Small discs carry a tracked robot's weight on the inside of its tracks, two on each axle, and 160 are needed a year. The disc turns on a flanged F623 bearing: 3 mm bore, 10 mm outside, 4 mm wide, with a flange 11.5 mm across and 1 mm thick. Measured from the track's middle, the bearing lies from 5 to 9 mm out with its flange inward, between fixed cheeks at 2.25 and 10 mm.

The track's running face is 13 mm below the axle and reaches from its central horn, 1.8 mm out, to 9.4 mm. Another roller comes within 14.2 mm of the axle when the suspension swings. A stone may put the full 100 N knock on one disc, in wet grit.

The running face sets the diameter at 26 mm, and the roller above leaves 1.2 mm over that. A width of 4 mm, equal to the bearing's, keeps the disc on the running face, 3.2 mm clear of the horn and 1 mm from the outer cheek.

PA12 is tough against stones and can't rust. The disc is sintered, then its seat is bored to 9.95 mm for a light press, since the printed bore strays too far to hold a bearing. Under 100 N the seat, 2.7 mm long beside its chamfer, carries 100 / (10 x 2.7) = 3.7 MPa.

A recess 11.8 mm across and 1 mm deep takes the bearing's flange flush. The flange also does the locating: if the press fit slackens, the disc can't move inward past it, and outward it meets the cheek after 1 mm. So no clip or glue is needed. A 0.3 mm chamfer leads the bearing in.

The model, in build123d:

```python
"""Road wheel. Its bearing's flange stops it toward the middle cheek, and the outer cheek the other way. The origin is the disc's centre, 7 mm out from the track's middle, and z points inward, toward that middle."""

from build123d import *

GAP = 0.3  # round sintered faces that locate something; they stray by 0.25
ROAD_D = 26
ROAD_W = 4
B623 = (3, 10, 4, 5.2)
FLANGE_623 = (11.5, 1)  # diameter and width, of an F623
SEAT_PRESS = 0.05

with BuildPart() as wheel:
    Cylinder(ROAD_D / 2, ROAD_W)
    with Locations((0, 0, ROAD_W / 2)):
        CounterBoreHole((B623[1] - SEAT_PRESS) / 2, (FLANGE_623[0] + GAP) / 2, FLANGE_623[1])  # F623 seat
    chamfer(wheel.edges().filter_by(GeomType.CIRCLE).group_by(SortBy.RADIUS)[0].sort_by(Axis.Z)[-1], GAP)

result = wheel.part
```
